On each flank of a robot's skirt, a front and a rear shell meet at an open seam 1 mm wide. Design what lies behind that seam. It closes the gap to view, keeps both edges in line and ties the front shell to the frame. It is bonded to the front shell; the rear shell must come off backward past it.

Heights are from the floor, y from the robot's midline, x from the seam. The shells' inside lies at y = 206 mm at height 224, 213 at 350, 201 at 500 and 179 at 590. The front shell ends at 222 mm below, and the next piece starts at 590.5 mm. Two steel stays face forward, 27 mm behind the seam at y = 165 mm, at heights 295 and 550 mm. Their 7 mm holes pass M4 screws from behind. On each flank the rear shell has two clips, 16 mm wide, at heights 340 and 520 mm. They reach forward behind the strip to 5 mm from the seam, and keep that shell's edge from springing outward.

A knee may push the seam inward with 100 N. 300 a year, for both flanks.

A curved band with bosses standing off it has no simple way out of a mould, so it is printed in PA12 powder.

The band runs from 224 to 590 mm and is 28 mm wide: one half for the bond to the front shell, the other for the rear shell to lap over. It is 2.5 mm thick. A 3 mm rib along its middle, 12 mm deep overall, keeps the two edges in line between the stays.

At each stay a 14 mm boss lies along x, bored 5 mm for a threaded insert. A cross-shaped web joins it to the band. If one boss took the whole push, 100 N × 27 mm on its bored section of 265 mm³ would give 10 MPa, well within what PA12 stands.

Halfway between the stays the push bends the strip harder. 100 N × 255 mm / 4 on the strip's own section of 109 mm³ would give 59 MPa, more than the 48 MPa that PA12 stands. The bonded front shell shares the load: with a 30 mm breadth of its 3 mm wall the section is 185 mm³, and the stress 34 MPa. The bond must therefore run the strip's whole length.

The bosses reach 27 mm to both sides of the seam. Turned half round about the vertical, the same strip therefore fits the other flank.

The model, in CadQuery:

```python
"""Skirt strip. A ribbed strip behind a side seam. It is bonded into the front shell and screwed to the frame from behind, and the rear shell laps over it.
Turned about the body's axis, it serves the other side.
Here x counts backward from the robot's origin, so the seam lies at x = 107."""

import math
import cadquery as cq

WALL = 3
BOND = 0.2
SEAM = 1
DRAFT = 2
BODY_X = 107  # axis of torso, neck and head; all shells above the base part here
SLOT_TOP = 222
ROWS = [  # z, reach to the front, reach to the back, half width, fullness in front, fullness behind
    (125, 305, 135, 199, 2.55, 2.6), (200, 316, 141, 207, 2.6, 2.6), (275, 320, 146, 213, 2.65, 2.6), (350, 315, 148, 216, 2.75, 2.6),
    (425, 301, 148, 213, 2.87, 2.55), (500, 278, 145, 204, 3, 2.45), (575, 250, 139, 187, 3.05, 2.3), (650, 220, 129, 163, 3, 2.2),
    (725, 184, 115, 130, 2.8, 2.1), (800, 137, 97, 88, 2.4, 2)]
PILLAR_END_X = 170
POST = 20
FOOT_HOLE = 23
STRAP_T = 3
LAP, LAP_T, RIB, RIB_T = 14, 2.5, 12, 3  # strips behind the seams: half width, thickness, depth and thickness of the rib
TAB_X = PILLAR_END_X - FOOT_HOLE - POST / 2 - STRAP_T
TAB_Y = 165
BOTH = (-1, 1)


def sin(degrees):
    return math.sin(math.radians(degrees))


def cos(degrees):
    return math.cos(math.radians(degrees))


def tan(degrees):
    return math.tan(math.radians(degrees))


def rod(d, point, reach):
    """A rod along x, reaching equally far to both sides of a point."""
    return cq.Workplane("YZ", origin=point).circle(d / 2).extrude(reach, both=True)


def block(xs, ys, zs):
    size = [b - a for a, b in (xs, ys, zs)]
    return cq.Workplane("XY").box(*size, centered=False).translate((xs[0], ys[0], zs[0]))


def skin_point(row, side, turn):
    """A point of a row, from its parting; side -1 is the front half, and turn runs from -90 to 90 across it."""
    z, reach, half, n = row[0], row[1 if side < 0 else 2], row[3], row[4 if side < 0 else 5]
    r = (abs(cos(turn)) ** n + abs(sin(turn)) ** n) ** (-1 / n)
    return cq.Vector(side * reach * r * cos(turn), (half - tan(DRAFT) * reach * r * cos(turn)) * r * sin(turn), z)


def skin_row(rows, k, side, grow):
    """Points round one half of row k, moved outward by grow square to the skin."""
    below, above, points = rows[max(k - 1, 0)], rows[min(k + 1, len(rows) - 1)], []
    for turn in range(-90, 91, 9):
        along = skin_point(rows[k], side, min(turn + 0.1, 90)) - skin_point(rows[k], side, max(turn - 0.1, -90))
        out = cq.Vector(along.y, -along.x, 0).normalized() * side if abs(turn) < 90 else cq.Vector(0, turn / 90, 0)
        rise = skin_point(above, side, turn) - skin_point(below, side, turn)
        points.append(skin_point(rows[k], side, turn) + out * (grow * math.hypot(1, rise.dot(out) / rise.z)) + cq.Vector(BODY_X, 0, 0))
    return points


def skin(side=0, grow=0.0):
    """The skirt as a solid: its front half (-1), its rear half (1) or the whole."""
    sections = []
    for k in range(len(ROWS)):
        halves = [skin_row(ROWS, k, s, grow) for s in ((side,) if side else BOTH)]
        halves[-1][0], halves[-1][-1] = halves[0][0], halves[0][-1]
        edges = [cq.Edge.makeSpline(half, parameters=list(range(len(half)))) for half in halves]
        if side:
            edges.append(cq.Edge.makeLine(halves[0][-1], halves[0][0]))
        sections.append(cq.Wire.assembleEdges(edges))
    return cq.Workplane(obj=cq.Solid.makeLoft(sections))


def on_skin(body, x, z):
    """The y at which a level line across the body leaves the skin."""
    line = cq.Edge.makeLine(cq.Vector(x, 0, z), cq.Vector(x, 300, z))
    return max(v.Y for v in line.intersect(body.val()).Vertices())


z0, z1, face, y, heights = SLOT_TOP + 2, 590, TAB_X, TAB_Y, (295, 550)  # z from and to, x of the stays, y and heights of the screws
edge = BODY_X + SEAM / 2

# What lies between the shells' bond line and the depth of the rib
strip = (
    skin(1, -WALL - BOND)
    .intersect(block((edge, BODY_X + LAP), (0, 300), (z0, z1)))
    .cut(skin(1, -WALL - BOND - RIB))
)

# Thin the lap beside the rib
beside = block((BODY_X + RIB_T / 2, BODY_X + 2 * LAP), (0, 300), (z0 - 10, z1 + 10))
strip = strip.cut(skin(1, -WALL - BOND - LAP_T).intersect(beside))

# Carry the rib to the middle of the seam and mirror it
middle = cq.Solid.extrudeLinear(strip.faces("<X").val(), cq.Vector(-SEAM / 2, 0, 0))
strip = strip.union(cq.Workplane(obj=middle))
strip = strip.union(strip.mirror("YZ", (BODY_X, 0, 0)))

skirt = skin()
for z in heights:
    wall = on_skin(skirt, BODY_X + LAP / 2, z) - WALL - LAP_T / 2
    strip = (
        strip
        .union(block((BODY_X - 8, BODY_X + 8), (y, wall), (z - 2, z + 2)))
        .union(block((BODY_X - 2, BODY_X + 2), (y, wall - 5), (z - 6, z + 6)))
        .union(rod(14, (BODY_X, y, z), face - BODY_X))
        .cut(rod(5, (BODY_X, y, z), face - BODY_X))  # for an M4 insert
    )

result = strip
```
